A release piston in a spindle needs a sleeve to run in. Taking the sleeve's front as zero and measuring rearward in mm, it stands in a 35 mm bore against a step that is open to 33 mm, and a plate closes it at 27.5 with a 31.85 mm spigot from 23.5. The bore is split between two parts at 3.5, and the front one is chamfered from 3; the sleeve must seal ahead of that, since the joint has no seal of its own. The piston's head, 31.85 mm across, rests at 18 to 22.5. Its 9.9 mm rod points forward to 0 and carries a seal at 2.1 to 4.1. The piston must stop after 1.3 mm of forward travel; piston and return spring together then press forward on the sleeve with up to 920 N. A return spring, 16 mm outside and 13 mm long, pushes on the front of the head. Air at up to 6 bar acts behind the piston; the room ahead must breathe into the surrounding bore, but not forward into the motor. Static charge passes from spring to housing through this part. 1,000 a year.

Three bores in line do most of the work: 10 mm guides the rod, 16.6 mm holds the spring, and 32 mm takes the piston. The step at 16.7 mm stops the head after 1.3 mm.

The liner is turned from 6061-T6 and nickel-plated 20 microns thick. Nickel gives the seals a hard surface and still conducts, which an anodised one would not.

Outside, an O-ring near the front shuts off the motor. The 0.8 mm lip ahead of its groove passes the 920 N to the step: 920 / (pi x 32.5 x 0.8) = 11 MPa of shear. Further back the outside drops to 34 mm. That leaves a ring-shaped space, and a 1.5 mm hole from the spring's room breathes into it. Round the 32 mm bore this leaves a wall of 1 mm, which at 6 bar sees 0.6 x 16 / 1 = 10 MPa.

The model, in FreeCAD:

```python
"""Liner. Its front face lies on z = 0 and z runs rearward; stations such as Z_LINER count from the spindle's nose, 146.5 mm further forward."""

import FreeCAD as App
import Part
from FreeCAD import Vector

EDGE = 0.3
GLAND_W = 2
GLAND_DEPTH = 1.25
PAD_GAP, OPENING = 0.5, 0.8
STROKE = PAD_GAP + OPENING
BORE = 32
ROD = 10
LINER_D = 35
PLAY = 0.15  # leaves room for the coats
Z_LINER = 146.5
Z_SPRING = 151.5
Z_PISTON = 164.5
Z_LINER_END = 174
RETURN_OD = 16
LINER_VENT = 158
CROSS_D = 1.5


def steps(start, *rows, inside=False):
    """Points (diameter, z) of a turned outline from rows (diameter, end station, front chamfer, rear chamfer)."""
    points, z, way = [], 0, 2 if inside else -2
    for d, end, front, rear in [(*row, 0, 0)[:4] for row in rows]:
        end -= start
        points += [(d + way * front, z), (d, z + front), (d, end - rear), (d + way * rear, end)]
        z = end
    return list(dict.fromkeys((round(d, 3), round(z, 3)) for d, z in points))


def bores(start, *rows):
    return steps(start, *rows, inside=True)


def gland(d, z, sealed):
    """Two rows: a land of diameter d, and an O-ring groove from z that seals in a bore."""
    return (d, z, EDGE), (sealed - 2 * GLAND_DEPTH, z + GLAND_W)


Z_LINER_SEAL = 147.3
LINER_OUT = steps(Z_LINER, *gland(LINER_D - PLAY, Z_LINER_SEAL, LINER_D), (LINER_D - PLAY, LINER_VENT - 2), (LINER_D - 1, Z_LINER_END - 2.5), (LINER_D - PLAY, Z_LINER_END, 0, 0.2))
LINER_IN = bores(Z_LINER, (ROD, Z_SPRING, EDGE, 0.5), (RETURN_OD + 0.6, Z_PISTON - STROKE, 0, EDGE), (BORE, Z_LINER_END, 0, 0.5))


def section(outside, inside):
    """Half the section of a round piece."""
    points = [Vector(d / 2, 0, z) for d, z in outside + inside[::-1]]
    return Part.Face(Part.makePolygon(points + points[:1]))


liner = section(LINER_OUT, LINER_IN).revolve(Vector(0, 0, 0), Vector(0, 0, 1), 360)

# vents the spring's room
vent = Part.makeCylinder(CROSS_D / 2, 10, Vector(LINER_D / 2, 0, LINER_VENT - Z_LINER), Vector(-1, 0, 0))
liner = liner.cut(vent)

result = liner
Part.show(result)
```
